Background: the front of a round cleaning robot is a sprung bumper that moves 3 mm straight back. This piece is its upper part. Radii count from the robot's axis, heights from the top edge of the bumper's lower band.

- Joins the band for good: outer radius 152.5, inner 150.3, reaching 112° to each side of the nose.
- Also closes three sensor panes in the band, whose tops lie at -0.15. They take the place of the band's top edge to 64° on each side of the nose. Each has a small gate stub, at radius 151.2 and bearings -35°, 0° and 35°.
- The fixed deck inside has a radius of 138 and its underside at 9.5. The groove between them must keep a floor at every point of the travel; a few slots in it are allowed.
- Under that floor lie the roofs of the two wheel housings, at 7.1, and two screws with 4.2 mm heads, at radius 139.6 and bearings -21.4° and 21.4°. The screws are driven from above with the bumper in place, before the deck goes on.
- Lines up with the fixed rear shell: groove wall at radius 143, top at 15.5, outer edge rounded by 4.5.
- Meets furniture at 0.25 m/s with a 2.1 kg robot behind it.
- 50,000 a year, visible.

The gap to the deck decides the section. The groove's wall stands at radius 143, so 5 mm is open in front at rest and 2 mm at full travel. A ledge runs inward from it to radius 134.5, 0.2 mm below the deck and 0.2 mm above the wheel housings, so its warp needs watching. It laps the deck by 3.5 mm, and by about 2.4 mm at the rim's ends when the bumper is pushed in, so apart from its slots the groove always has a floor.

I mould it in ABS, which welds to an ABS band and takes knocks. The weld runs only from the panes' ends to the rim's ends, about 127 mm on each side; in front the rim spans the panes unjoined. A lip hangs 2 mm down inside the band with 0.1 mm of play and centres the rim for welding. The outer wall is 3.4 mm thick at the seam to make room for that lip, so sink marks need watching. Three small dishes clear the panes' gate stubs. The ledge also has four short slots and two long ones. The front pair of short ones, 6 mm wide, lets the two screws and their driver through.

The blow is only 0.5 x 2.1 x 0.25² = 0.07 J; it remains to be tested on the welded bumper.

CAD program (CadQuery, mm):

```python
"""Bumper rim. Here z counts from the floor, so the band's top edge is at z = 49.5; the nose points to -y."""

import math
import cadquery as cq

WALL = 2.0
PANE_GATE_IN = 1.3
PANE_GATES = {"left": -35, "middle": 0, "right": 35}
RADIUS, HEIGHT = 152.5, 65
SEAM_Z = 49.5
GROOVE_R = 143
EDGE_ROUND = 4.5
BAND_WALL = 2.2
BUMPER_SPAN = 112
LEDGE_R, LEDGE_Z = 134.5, 56.8  # the bumper's floor of the groove
GROOVE_SLOTS, GROOVE_SLOT_R, LONG_SLOT = (21.4, 69), 139.6, (92, 110)
SIDES = (-1, 1)


def outline(corners):
    """A sketch through corners (u, v), or (u, v, radius) where one is rounded."""
    points = [corner[:2] for corner in corners]
    sketch = cq.Sketch().polygon(points + points[:1])
    for u, v, *radius in corners:
        if radius:
            sketch = sketch.reset().vertices(cq.selectors.NearestToPointSelector((u, v, 0))).fillet(radius[0])
    return sketch.reset()


def turned(profile, half_span=180, facing=0):
    """A profile (r, z) revolved about z, half_span to each side of a bearing counted from the nose."""
    return (
        cq.Workplane("XZ")
        .placeSketch(outline(profile))
        .revolve(2 * half_span, (0, 0, 0), (0, 1, 0))
        .rotate((0, 0, 0), (0, 0, 1), facing - 90 - half_span)
    )


def about(middle, size):
    return middle - size / 2, middle + size / 2


def polar(r, bearing):
    return r * math.sin(math.radians(bearing)), -r * math.cos(math.radians(bearing))


lip, (inner, outer) = RADIUS - BAND_WALL - 0.1, about(GROOVE_SLOT_R, 5.6)
slot = [(inner, LEDGE_Z), (outer, LEDGE_Z), (outer, LEDGE_Z + WALL), (inner, LEDGE_Z + WALL)]

rim = turned(
    [
        (LEDGE_R, LEDGE_Z),
        (GROOVE_R + WALL, LEDGE_Z),
        (GROOVE_R + WALL + 0.15, HEIGHT - WALL),
        (lip - 1.3, HEIGHT - WALL, 1.8),
        (lip - 1.1, SEAM_Z - 2),
        (lip - 0.2, SEAM_Z - 2),
        (lip, SEAM_Z),
        (RADIUS, SEAM_Z, 0.3),
        (RADIUS - 0.3, HEIGHT, EDGE_ROUND),
        (GROOVE_R + 0.3, HEIGHT, 1),
        (GROOVE_R, LEDGE_Z + WALL),
        (LEDGE_R, LEDGE_Z + WALL),
    ],
    BUMPER_SPAN,
)

short_slot = (
    cq.Workplane("XY", origin=(0, -GROOVE_SLOT_R, LEDGE_Z))
    .box(11, 6, WALL, centered=(True, True, False))
    .edges("|Z")
    .fillet(2)
)
for side in SIDES:
    for angle in GROOVE_SLOTS:
        rim = rim.cut(short_slot.rotate((0, 0, 0), (0, 0, 1), side * angle))
    rim = rim.cut(turned(slot, (LONG_SLOT[1] - LONG_SLOT[0]) / 2, side * sum(LONG_SLOT) / 2))

# room over the panes' gates
gates = (
    cq.Workplane("XY", origin=(0, 0, SEAM_Z))
    .pushPoints([polar(RADIUS - PANE_GATE_IN, bearing) for bearing in PANE_GATES.values()])
    .circle(1.7 / 2)
    .extrude(0.5, taper=5)
)
rim = rim.cut(gates)

result = rim
```
